Beginners fly this 0.2 kg quadcopter into furniture at about 1 m/s. Each rotor needs a guard on its outer side that meets the obstacle first and survives it.

Datum: the motor's axis, with z = 0 on the flat top of the pod that carries the motor; +x points away from the aircraft, whose arm comes in from -x.
- Rotor: 124 mm across. The blades' undersides are about 7.5 mm up, and the tips run at about 10.5 mm.
- The motor's turning bell is 18 mm across and starts just above z = 0.
- The pod is about 22 mm across at its top and 26 mm at z = -6. A lug on its outer side, 7.4 × 4.2 mm at the top and centred at x = 14.4, is flush with z = 0. Behind x = -2.1 a collar round the motor stands 1.6 mm higher.
- Two 1.4 mm screws from above, at x = 12 and 15.8.
- Stay within 80 mm of the axis: the next motor is 161 mm away and needs a guard too.
- Owners replace it with a screwdriver. 200,000 a year.

A bump carries ½ × 0.2 × 1² = 0.1 J, and the guard should take it by bending. Hence polypropylene, injection moulded, which flexes where a stiffer plastic would crack. A bump test has to confirm it.

The rim's outer radius is 74 mm and its bar 4.8 mm wide, which leaves about 7 mm to the blade tips. Three spokes carry it. They pass under the blades with their tops at 2.8 mm, more than 4 mm clear, then rise 9.5 mm between radii of 62.5 and 69.3 mm, so that the rim stands level with the tips.

Each bar is a T: a plate, 2.8 mm thick at the hub and 1.2 mm farther out, over a web, 1.5 mm thick in the rim and thinned by its draft to 1.2 mm at its lower edge by the hub. The T is 6.3 mm deep overall at the hub, where bending is greatest, and 3.4 mm in the rim. A skirt hugs the pod and a pocket fits its lug. These take the knock, and the two screws only hold the guard down. The 19.8 mm bore clears the bell by 0.9 mm, and the hub stops at x = -2, where the pod's own collar begins.

The part in FreeCAD (millimetres):

```python
"""Guard."""

import math
import FreeCAD as App
import Part
from FreeCAD import Vector

DRAFT = 0.7
POD_LUG = (7.4, 4.2)
GUARD_RADIUS = 74
GUARD_BAR = 4.8
GUARD_SPOKE = 4.3
GUARD_THICK = 2.8
GUARD_SIDE = [(1.2, 0), (12.6, 58), (24, 73)]  # outer edge of a side spoke
GUARD_HUB, GUARD_COLLAR, GUARD_BORE = 16.5, 12.6, 9.9
GUARD_RISE = (62.5, 69.3, 9.5)  # outside the blade tips the spokes rise to the rim, which lies in the rotor's plane
GUARD_PLATE, GUARD_WEB, WEB_DEPTHS, GUARD_SKIRT = 1.2, 1.5, (6.3, 4.8, 3.4), 12.9  # each bar is a T: deep at the root, at the knee and in the rim; a skirt hugs the pod
GUARD_ROOTS = (GUARD_HUB + 3.6, 42)  # between these radii the spokes' plates thin from the hub's thickness
GUARD_SLOT, GUARD_SCREWS, GUARD_SEAT, COLLAR_END = (42.5, 11, 1.4, 1.4), (12, 15.8), 1.6, -2
LUG_AT = sum(GUARD_SCREWS) / 2 + 0.5


def tan(degrees):
    return math.tan(math.radians(degrees))


def outline(points, radii):
    """A closed wire through these points, each corner rounded to its radius."""
    corners = []
    for i, (point, radius) in enumerate(zip(points, radii)):
        if not radius:
            corners.append((point, None, point))
            continue
        back = (points[i - 1] - point).normalize()
        ahead = (points[(i + 1) % len(points)] - point).normalize()
        half = back.getAngle(ahead) / 2
        reach = radius / math.tan(half)
        middle = point + (back + ahead).normalize() * (radius / math.sin(half) - radius)
        corners.append((point + back * reach, middle, point + ahead * reach))
    edges = []
    for i, (start, middle, end) in enumerate(corners):
        before = corners[i - 1][2]
        if (start - before).Length > 1e-6:
            edges.append(Part.LineSegment(before, start).toShape())
        if middle is not None:
            edges.append(Part.Arc(start, middle, end).toShape())
    return Part.Wire(edges)


def peg(d, root, tip, draft=DRAFT):
    """A boss or hole along z: d across at its tip, wider toward its root."""
    height, base = abs(tip - root), Vector(0, 0, min(root, tip))
    if not draft:
        return Part.makeCylinder(d / 2, height, base)
    radii = (d / 2 + height * tan(draft), d / 2)[:: 1 if tip > root else -1]
    return Part.makeCone(radii[0], radii[1], height, base)


def block(length, width, root, tip, corner=0, draft=DRAFT):
    """A rib, pad or pocket along z: length by width at its tip, wider toward its root."""
    ends = []
    for z, grow in ((root, abs(tip - root) * tan(draft)), (tip, 0)):
        x, y = length / 2 + grow, width / 2 + grow
        points = [Vector(-x, -y, z), Vector(x, -y, z), Vector(x, y, z), Vector(-x, y, z)]
        ends.append(outline(points, [corner + grow if corner else 0] * 4))
    return Part.makeLoft(ends, True, True)


def dish_line(depths):
    """A line of the guard's profile, at these depths under its top at the root, at the knee and in the rim."""
    (start, end, rise), (root, knee, rim) = GUARD_RISE, depths
    lean = math.tan(math.atan2(rise, end - start) / 2)
    return [(0, GUARD_THICK - root), (GUARD_HUB + 4, GUARD_THICK - root), (start + knee * lean, GUARD_THICK - knee), (end + rim * lean, GUARD_THICK + rise - rim), (2 * GUARD_RADIUS, GUARD_THICK + rise - rim)]


def guard_dish(depths):
    """The turned shape that lies under such a line."""
    line = dish_line(depths)
    points = [Vector(x, 0, z) for x, z in [(0, -20), (line[-1][0], -20)] + line[::-1]]
    section = outline(points, [0, 0, 0, max(2.5 - depths[2], 0.5), 3 + depths[1], 0, 0])
    dish = Part.Face(section).revolve(Vector(0, 0, 0), Vector(0, 0, 1), 360)
    return dish.rotated(Vector(0, 0, 0), Vector(0, 0, 1), 180)


def fan(inset, z):
    """The guard's outline at height z, drawn in by inset."""
    knee_radius, tip_radius = 22, 9.4
    root, knee, tip = [Vector(x, y, 0) for x, y in GUARD_SIDE]
    # normals of the side's two lines, into the fan
    lower, upper = [Vector(b.y - a.y, a.x - b.x, 0).normalize() for a, b in ((root, knee), (knee, tip))]
    # centres of the two roundings
    bend = knee + (lower + upper) * (knee_radius / (1 + lower.dot(upper)))
    along = (tip - knee).normalize()
    start = knee + upper * tip_radius
    reach = start.dot(along)
    end = start + along * (math.sqrt(reach**2 - start.dot(start) + (GUARD_RADIUS - tip_radius) ** 2) - reach)
    outward = Vector(end).normalize()
    r, s = knee_radius - inset, tip_radius - inset
    side = [
        root + Vector(inset / lower.x, 0, 0),
        bend - lower * r,
        bend - (lower + upper).normalize() * r,
        bend - upper * r,
        end - upper * s,
        end + (outward - upper).normalize() * s,
        end + outward * s,
    ]
    p = [Vector(v.x, v.y, z) for v in side]
    q = [Vector(v.x, -v.y, z) for v in side]
    curves = [
        Part.LineSegment(p[0], p[1]),
        Part.Arc(p[1], p[2], p[3]),
        Part.LineSegment(p[3], p[4]),
        Part.Arc(p[4], p[5], p[6]),
        Part.Arc(p[6], Vector(GUARD_RADIUS - inset, 0, z), q[6]),
        Part.Arc(q[6], q[5], q[4]),
        Part.LineSegment(q[4], q[3]),
        Part.Arc(q[3], q[2], q[1]),
        Part.LineSegment(q[1], p[0]),
    ]
    return Part.Wire([c.toShape() for c in curves])


def nearest(shape, x, y):
    """The upright edges nearest to (x, -y) and (x, y)."""
    uprights = [e for e in shape.Edges if abs(e.tangentAt(e.FirstParameter).z) > 0.999]
    return [min(uprights, key=lambda e: math.hypot(e.CenterOfMass.x - x, e.CenterOfMass.y - way * y)) for way in (-1, 1)]


top = GUARD_THICK + GUARD_RISE[2]

windows = Part.Face(fan(GUARD_BAR, -1)).extrude(Vector(0, 0, top + 3))
windows = windows.cut(Part.makeCylinder(GUARD_HUB, top + 5, Vector(0, 0, -2)))
windows = windows.cut(Part.makeBox(2 * GUARD_RADIUS, GUARD_SPOKE, top + 5, Vector(-GUARD_RADIUS, -GUARD_SPOKE / 2, -2)))
windows = windows.makeFillet(9, nearest(windows, GUARD_RADIUS, 2))
windows = windows.makeFillet(6, nearest(windows, GUARD_HUB, 2))
windows = windows.makeFillet(5, nearest(windows, 9, 14))

plan = Part.Face(fan(0, 0)).extrude(Vector(0, 0, top + 1))
plan = plan.fuse(Part.makeCylinder(GUARD_COLLAR, top + 1)).removeSplitter()
plan = plan.makeFillet(6, nearest(plan, 3.6, GUARD_COLLAR))
plan = plan.cut(windows)

# the webs thin downward
low = -5
lean = (top - low) * tan(0.55)
web_outside, web_inside = (GUARD_BAR - GUARD_WEB) / 2, (GUARD_BAR + GUARD_WEB) / 2
webs = Part.makeLoft([fan(web_outside, top), fan(web_outside + lean, low)], True, True)
hollow = Part.makeLoft([fan(web_inside, top), fan(web_inside - lean, low)], True, True)
hollow = hollow.cut(peg(2 * (GUARD_SKIRT + GUARD_WEB - lean), top, low, 0.55))
hollow = hollow.cut(block(2 * GUARD_RADIUS, GUARD_WEB - 2 * lean, top, low, draft=0.55))
length, width = [size + 2 * GUARD_WEB - 2 * lean for size in POD_LUG]
hollow = hollow.cut(block(length, width, top, low, corner=width / 2, draft=0.55).translated(Vector(LUG_AT, 0, 0)))
webs = webs.cut(hollow)
webs = webs.common(guard_dish([GUARD_PLATE / 2] * 3))
webs = webs.cut(guard_dish(WEB_DEPTHS))

roots = peg(2 * GUARD_ROOTS[0], GUARD_THICK, 0, math.degrees(math.atan2(GUARD_ROOTS[1] - GUARD_ROOTS[0], GUARD_THICK - GUARD_PLATE)))

guard = plan.common(guard_dish([0] * 3)).removeSplitter()
upper = []
for f in guard.Faces:
    u0, u1, v0, v1 = f.ParameterRange
    if f.CenterOfMass.z > 1 and abs(f.normalAt((u0 + u1) / 2, (v0 + v1) / 2).z) > 0.1:
        upper.append(f)
upper_edges = [e for f in upper for e in f.Edges]
guard = guard.makeFillet(0.8, [e for e in upper_edges if sum(e.isSame(g) for g in upper_edges) == 1])
guard = guard.cut(guard_dish([GUARD_PLATE] * 3).cut(roots))
guard = guard.fuse(webs)

slot_at = Vector(GUARD_SLOT[0], 0, 0)
length, width, depth = GUARD_SLOT[1:]
guard = guard.fuse(block(length + 2, width + 1.8, GUARD_THICK - 1, GUARD_THICK - depth - 1, corner=1).translated(slot_at))

cuts = [
    peg(2 * GUARD_BORE, -1, 5, 0),
    peg(2 * GUARD_SKIRT, -5, 0, 0.55),
    block(POD_LUG[0] + 0.1, POD_LUG[1] + 0.1, -5, 0, corner=2, draft=2).translated(Vector(LUG_AT, 0, 0)),  # the pod's lug keys it
    Part.makeBox(20, 30, 10, Vector(COLLAR_END - 20, -15, -5)),  # the collar is open toward the arm
    block(length, width, GUARD_THICK + 1, GUARD_THICK - depth).translated(slot_at),
]
for r in GUARD_SCREWS:
    cuts.append(peg(1.6, -1, 5, 0).translated(Vector(r, 0, 0)))
    cuts.append(peg(2.9, 5, GUARD_SEAT, 0).translated(Vector(r, 0, 0)))
for tool in cuts:
    guard = guard.cut(tool)

result = guard.removeSplitter()
Part.show(result)
```
